In a ball feeder, a short upright shaft takes the drive from a bevel gear below to a spur gear above. This part carries that shaft on the outside of a sheet steel wall. Datum: the wall's face, midway between the two fixing holes.

- Wall: two 4.5 mm holes, 24 mm apart on a level line, with M4 threads behind them.
- Shaft: 8 mm, vertical, 11 mm out from the wall, midway between the holes.
- It runs in two flanged plain bushes: body 10 mm across and 4.5 long, flange 15 across and 1 thick.
- The lower gear's hub ends 17 mm below the datum and the upper one's begins 17.2 mm above. The bush flanges locate both hubs.
- Sideways loads in any direction: 60 N at 34 mm below the datum, 30 N at 32 mm above.
- 25 rpm, dusty indoor air.
- 2,000 a year.

Both bushes must sit in line and their flanges must face the gear hubs, so a channel with two equal flanges suits. It is laser-cut from 2 mm mild steel, bent, and zinc plated. The flanges' outer faces are 32 mm apart; with a 1 mm bush flange on each, that reaches the lower hub and leaves 0.2 mm of play at the upper one.

The 10 mm seats are drilled and reamed in line after bending, since bending alone would not align them. They lie 11 mm from the wall in flanges that reach 21 mm, which leaves 5 mm of metal outside each seat.

With the two gear loads opposed, the lower bush takes (60 x 49 + 30 x 17) / 30 = 115 N. Pulled away from the wall, that bends the web at the screws, 15 mm away: 1,725 N mm on a 35 x 2 mm section is 74 MPa, against 235. The bracket is 44 mm wide, so the two screws have 10 mm from centre to edge.

The part in CadQuery (millimetres):

```python
"""Stirrer bracket. Its origin is on the wall's face, 132 mm straight below the brief's datum; x points out from the wall and z up."""

import cadquery as cq

THIN = 2
CLEAR = {3: 3.4, 4: 4.5, 5: 5.5, 6: 6.6}  # ISO 273 clearance holes
BODY_H = 182
FEED_Y = 264
FEED_Z = 86
BUSH_D = 10
STIR_X = 46
STIR_W = 44
MITRE_HUB = 29
STIR_BRACKET = (FEED_Z + MITRE_HUB + 1, 148)
STIR_SCREWS = [(FEED_Y + s * 12, 132) for s in (-1, 1)]
CHASSIS_X = 33

z0, z1 = STIR_BRACKET
length = 2 * THIN + 17

inside = (
    cq.Workplane("XY", origin=(THIN, 0, z0 + THIN))
    .box(length, STIR_W + 2, z1 - z0 - 2 * THIN, centered=(False, True, False))
    .edges("|Y and <X")
    .fillet(THIN)
)
screws = (
    cq.Workplane("YZ")
    .pushPoints([(y - FEED_Y, z) for y, z in STIR_SCREWS])
    .circle(CLEAR[4] / 2)
    .extrude(THIN)
)
bush = cq.Workplane("XY").center(STIR_X - CHASSIS_X - THIN, 0).circle(BUSH_D / 2).extrude(BODY_H)

bracket = (
    cq.Workplane("XY", origin=(0, 0, z0))
    .box(length, STIR_W, z1 - z0, centered=(False, True, False))
    .edges("|Y and <X")
    .fillet(2 * THIN)
    .cut(inside)
    .edges("|Z and >X")
    .fillet(8)
    .cut(screws)
    .cut(bush)
)

result = bracket
```
